An owner in muddy gloves turns this knob to set damping. Distances run outward from the flat face of the housing behind it, at the middle setting.

- A fixed hub, 20 mm across, stands 5 mm out of that face.
- The needle's 5 mm stem reaches from 6 to 13 mm. It has a flat 2 mm from its axis, from 7 mm outward, and must turn with the knob.
- Eight dimples lie in the face on a 14 mm radius. A 4 mm ball, centred 1.6 mm out, clicks into them. A spring of 4 mm diameter behind it works at 8.4 mm length, and the knob carries both.
- Knob and needle move 0.5 mm in and out from the middle setting.

Salt and pressure washing apply. 20,000 a year.

Grip, a hub to clear and a ball to house set the size: 35 mm across and 14 mm long. Sixteen round-bottomed flutes, 0.4 mm deep, give grip and hold little mud. They run the full length, so I cut the knob from a fluted 6063-T6 extrusion and machine only its ends and holes, then anodise it black.

The inner face stands 1 mm off the housing, which leaves 0.5 mm at the innermost setting. A 21 mm recess, 5 mm deep, clears the hub by the same amounts. Beyond it a 5 mm hole takes the stem.

The ball and spring sit in a pocket 4.2 mm across and 11 mm deep on the 14 mm radius. About 1.4 mm of metal remains outside it, between two flutes. Opposite the pocket a radial hole takes an M4 set screw, which bears on the stem's flat 10.5 mm from the housing.

The model, in CadQuery:

```python
"""Knob. z = 0 is its inner face, 1 mm off the housing at the middle setting, and outward is -z."""

import cadquery as cq

EDGE = 0.5
HUB_D = 20
HUB_H = 5
CLICK_R = 14
KNOB_D = 35
KNOB_L = 14
KNOB_CHAMFER = 1.5
FLUTES = 16
FLUTE_D = 6
FLUTE_DEEP = 0.4
STEM_D = 5
STEM_L = 7
SET_D = 4
SET_Z = -9.5
POCKET_D = 4.2
POCKET_L = 11

knob = (
    cq.Workplane("XY")
    .circle(KNOB_D / 2)
    .extrude(-KNOB_L)
    .faces("<Z")
    .edges()
    .chamfer(KNOB_CHAMFER)
    .faces(">Z")
    .workplane(origin=(0, 0, 0))
    .polarArray((KNOB_D + FLUTE_D) / 2 - FLUTE_DEEP, 180 / FLUTES, 360, FLUTES)
    .circle(FLUTE_D / 2)
    .cutThruAll()
    .faces(">Z")
    .workplane(origin=(0, 0, 0))
    .cboreHole(STEM_D, HUB_D + 2 * EDGE, HUB_H, HUB_H + STEM_L + EDGE)
)

# A blind hole with the drill's point.
pocket = (
    cq.Workplane("XZ", origin=(-CLICK_R, 0, 0))
    .polyline(
        [
            (0, 0),
            (POCKET_D / 2, 0),
            (POCKET_D / 2, -POCKET_L),
            (0, -POCKET_L - 0.3 * POCKET_D),
        ]
    )
    .close()
    .revolve(360, (0, 0), (0, 1))
)

set_hole = (
    cq.Workplane("YZ", origin=(0, 0, SET_Z)).circle(SET_D / 2).extrude(KNOB_D / 2)
)

result = knob.cut(pocket).cut(set_hole)
```
